A moulded-case breaker is held at its lower end by two M4 screws, 34.9 mm apart. The piece wanted here goes under their heads, clamps the breaker and holds the bottom of a steel operator cover.

Datum: midway between the screws, on the breaker's front face.
- The breaker ends 19 mm below. Clips 0.3 mm thick lie between it and this piece.
- The cover has a tongue 20 mm wide and 1.5 mm thick, centred 17.5 mm in front and pointing down from 25.9 to 32.9 mm below. It is hooked in leaning 14 degrees, then swung upright.
- A lug screw 4 mm above the datum needs a 10 mm screwdriver.
- A moving slide passes 7.5 mm in front, down to 23.4 mm below.

Pulling the knob puts 70 N forward on the tongue. Indoors; 4,000 a year.

One bent strip does both jobs: a foot under the screws, and a lip that runs forward under the cover. It is stamped from 2 mm DC01, 50 mm wide, and zinc plated.

The lip lies 27.9 to 29.9 mm below the screws, within the tongue's length and clear of the slide. Its slot is 20.7 x 2.2 mm. Leaning 14 degrees in a 2 mm lip, the tongue needs 1.5 / cos 14° + 2 x tan 14° = 2.04 mm, so a closer slot would jam it.

A notch 12 mm wide in the foot's upper edge lets the screwdriver through. Notch and screw holes leave 32 mm of width at the screw row, where the 70 N pull makes about 70 x 28.9 / 21.4 = 95 MPa. Mild sheet carries that. The bend has a 6 mm inner radius.

The model, in OpenSCAD:

```openscad
// Lower bracket. Origin: between the long screws, on the foot's front face.

$fn = 96;
eps = 0.01;

DEPTH = 166;
FRAME_T = 2;
LIGHT_T = 1.5;
CLEAR_M4 = 4.5;
BAY_Z = 171;
BREAKER_D = 85.7;
POLE_PITCH = 34.9;
SCREW_ROWS = 114.3;
LUG_SCREW_IN = 4;  // the lugs' screws lie so far inside the rows of mounting screws
LOWER_ROW_Z = BAY_Z - SCREW_ROWS / 2;
SUPPORT_D = 91;
REAR_BARRIER_T = 0.8;
RETAINER_T = 0.3;
SEAT_Y = DEPTH - SUPPORT_D - REAR_BARRIER_T;
BRACKET_Y = SEAT_Y - BREAKER_D - RETAINER_T - FRAME_T;  // the front face of the brackets' feet
COVER_Y = -39;
HOOK_Y = 10;
HOOK_W = 20;
HOOK_PLAY = 0.7;
BRACKET_W = 50;
BRACKET_END = 7.5;
DRIVER_NOTCH = 12;
BRACKET_LIP_Y = -37;
BRACKET_LIP_Z = 84;
BRACKET_LIP_R = 6;

lip = BRACKET_LIP_Z - LOWER_ROW_Z;
lip_end = BRACKET_LIP_Y - BRACKET_Y;

function arc(centre, radius, from, to, steps = 24) =
    [for (i = [0:steps])
        let (a = from + (to - from) * i / steps)
        centre + radius * [cos(a), sin(a)]];

// The section (y, z) of the bent sheet: the foot, the bend and the lip.
module section() {
    bend = [-BRACKET_LIP_R, lip + FRAME_T + BRACKET_LIP_R];
    polygon(concat(
        [[0, BRACKET_END]],
        arc(bend, BRACKET_LIP_R, 0, -90),
        [[lip_end, lip + FRAME_T], [lip_end, lip]],
        arc(bend, BRACKET_LIP_R + FRAME_T, -90, 0),
        [[FRAME_T, BRACKET_END]]
    ));
}

// In the bracket's foot: holes for the long screws, and a notch that lets the screwdriver at the breaker's middle lug.
module foot_openings() {
    for (x = [-POLE_PITCH / 2, POLE_PITCH / 2])
        translate([x, 0]) circle(d = CLEAR_M4);
    hull()
        for (z = [LUG_SCREW_IN, 2 * BRACKET_END - LUG_SCREW_IN])
            translate([0, z]) circle(d = DRIVER_NOTCH);
}

module bracket() {
    difference() {
        rotate([90, 0, 90])
            linear_extrude(BRACKET_W, center = true) section();

        translate([0, FRAME_T + eps, 0])
            rotate([90, 0, 0])
                linear_extrude(FRAME_T + 2 * eps) foot_openings();

        // slot for the cover's hook
        translate([0, COVER_Y + HOOK_Y - BRACKET_Y, lip + FRAME_T / 2])
            cube([HOOK_W + HOOK_PLAY, LIGHT_T + HOOK_PLAY, FRAME_T + 2 * eps], center = true);
    }
}

bracket();
```
